- Job: the structural top of a mobile robot's base. It carries a turning arm (5 N m of overturning moment), a 20 N fruit load and the covers.
- Datum: waist axis, x right, y back, mm.
- Below: six posts with M5 threads at (±88, ±114) and (±91, 22).
- Above: pedestal with a 60 mm spigot and six M5 screws on a 90 mm circle, first at 15°.
- Belt motor hangs from four M4 screws, at 69.9 and 105.9 along the 45° line and 26 to either side. It needs 4 mm of travel along that line, set from above.
- Top cover standoffs, M4: (±92, -92), (±115, 55), (±30, 115). Cover ring, M3: radius 161, at 12° and 38° either side of the x axis.
- Hand access from above to seven fuses in a 63 mm row about (79, -76), to sockets (the computer's four from (-99, -31) to (-46, -33), the controller's sixteen within 24 by 15 of (0, -126), the servo converter's four from (-88, 41) to (-64, 41)), and for a driver at (118, -96), (-14, -58), (48, -30), (118, -30).
- A 3 mm lead to the arm's head rises through the plate at about (-52, 70).
- Room: radius 173 between the covers' ribs, y ±155 between their flanges. 20 a year.

Everything meets this plate from above or below, and much of it must be screwed in from above with no access to a nut. I therefore make it thick enough to tap: 5 mm of 5052 aluminium gives the M5 pedestal screws a full diameter of thread. At 5 N m the outermost screw sees about 4 × 5000/(6 × 90) = 37 N, so the threads are lightly loaded.

It is laser-cut, with threads tapped in a jig. The outline is a 172 mm radius cut off at y = ±150.

The pedestal's spigot drops into a 60.3 mm hole, which centres it. Four slots, 4 mm between end centres, lie along the motor's line, so the belt is tightened from above.

Two 56 mm round windows and a rectangular one open over the sockets, and a 72 × 28 mm one over the fuses. Four 8 mm holes pass a screwdriver. All windows keep clear of the pedestal's screws and of the posts.

The servo converter's window stands at (-71, 57), where it opens over all four of the converter's sockets and still passes the head's lead. At (-50, 80) it would pass the lead too, but end 13 mm short of the nearest socket. The computer's stands at (-73, -35), where the farthest of the four sockets has its middle 27 mm from the window's, within the radius of 28, and the rim stays 1 mm clear of the pedestal's 104 mm foot. Farther out, at (-105, -25), it would show only two of the four.

The controller's is a rectangle of 60 × 54 mm about (1, -118) with 6 mm corners. It opens over all sixteen sockets and over the power board's two screws at (-14, -96) and (26, -96), and leaves 5 mm of plate in front of it. A round one of 56 mm at (5, -105) would also reach both screws, but show only seven of the sixteen sockets: two would lie at its rim and seven 8 to 16 mm beyond it.

The part in CadQuery (millimetres):

```python
"""Upper plate."""

import math
import cadquery as cq

CLEAR = {2: 2.4, 2.5: 2.9, 3: 3.4, 4: 4.5, 5: 5.5}
GAP = 0.3


def corners(x, y):
    return [(x, y), (-x, y), (-x, -y), (x, -y)]


def polar(radius, angle):
    return radius * math.cos(math.radians(angle)), radius * math.sin(math.radians(angle))


def circle_of(diameter, count, start=0):
    return [polar(diameter / 2, start + k * 360 / count) for k in range(count)]


RING_SCREWS = [(sx * x, sy * y) for x, y in (polar(161, 12), polar(161, 38)) for sx, sy in corners(1, 1)]
POSTS = corners(88, 114) + [(91, 22), (-91, 22)]
POWER_AT = (52, -63)
POWER_HOLES = [(-66, -33), (-26, -33), (66, -33), (-66, 5), (-4, 33), (66, 33)]
FUSE_ROW = (27, -13)
PLATE_T = 5
PLATE_R = 172
PLATE_HALF = 150
PLATE_WINDOWS, PLATE_WINDOW_D = [(-73, -35), (-71, 57)], 56  # over the sockets of the computer and the servo converter
CONTROLLER_WINDOW, CONTROLLER_WINDOW_AT = (60, 54), (1, -118)  # over the controller's sockets and two of the power board's screws
FUSE_WINDOW, FUSE_WINDOW_SHIFT, DRIVER_HOLE = (72, 28), 4, 8  # the fuses pull out upward once the tray and the front top cover are off
TRAY_PINS = corners(92, -92)[:2] + corners(115, 55)[:2]  # the heads of the top cover's screws locate the tray
TOP_SCREWS = TRAY_PINS + corners(30, 115)[:2]
PEDESTAL_SPIGOT_D = 60
PEDESTAL_SCREWS = circle_of(90, 6, 15)
BELT_CENTRES = 87.92
BELT_ANGLE = 45
MOTOR_SLOT = 4
MOTOR_POSTS = [(BELT_CENTRES + u, w) for u, w in corners(18, 26)]


def shifted(points, centre):
    return [(centre[0] + x, centre[1] + y) for x, y in points]


def window(size, at):
    return cq.Workplane("XY", origin=(at[0], at[1], 0)).rect(*size).extrude(PLATE_T).edges("|Z").fillet(6)


fuse_window_at = (POWER_AT[0] + FUSE_ROW[0], POWER_AT[1] + FUSE_ROW[1] + FUSE_WINDOW_SHIFT)

# slots to tighten the belt from above
motor_slots = (
    cq.Workplane("XY")
    .pushPoints(MOTOR_POSTS)
    .slot2D(MOTOR_SLOT + CLEAR[4] + GAP, CLEAR[4] + GAP)
    .extrude(PLATE_T)
    .rotate((0, 0, 0), (0, 0, 1), BELT_ANGLE)
)

plate = (
    cq.Workplane("XY")
    .circle(PLATE_R)
    .extrude(PLATE_T)
    .intersect(cq.Workplane("XY").rect(3 * PLATE_R, 2 * PLATE_HALF).extrude(PLATE_T))
    .edges("|Z and (>Y or <Y)")
    .fillet(5)
    .cut(window(CONTROLLER_WINDOW, CONTROLLER_WINDOW_AT))
    .cut(window(FUSE_WINDOW, fuse_window_at))
    .cut(motor_slots)
)

result = (
    plate.faces(">Z")
    .workplane(origin=(0, 0, 0))
    .pushPoints([(0, 0)])
    .hole(PEDESTAL_SPIGOT_D + GAP)
    .pushPoints(PLATE_WINDOWS)
    .hole(PLATE_WINDOW_D)
    .pushPoints(shifted(POWER_HOLES[2:], POWER_AT))  # the board's other two screws lie under the controller's window
    .hole(DRIVER_HOLE)
    .pushPoints(POSTS)
    .hole(CLEAR[5])
    .pushPoints(PEDESTAL_SCREWS)
    .hole(5)
    .pushPoints(TOP_SCREWS)
    .hole(4)
    .pushPoints(RING_SCREWS)
    .hole(3)
)
```
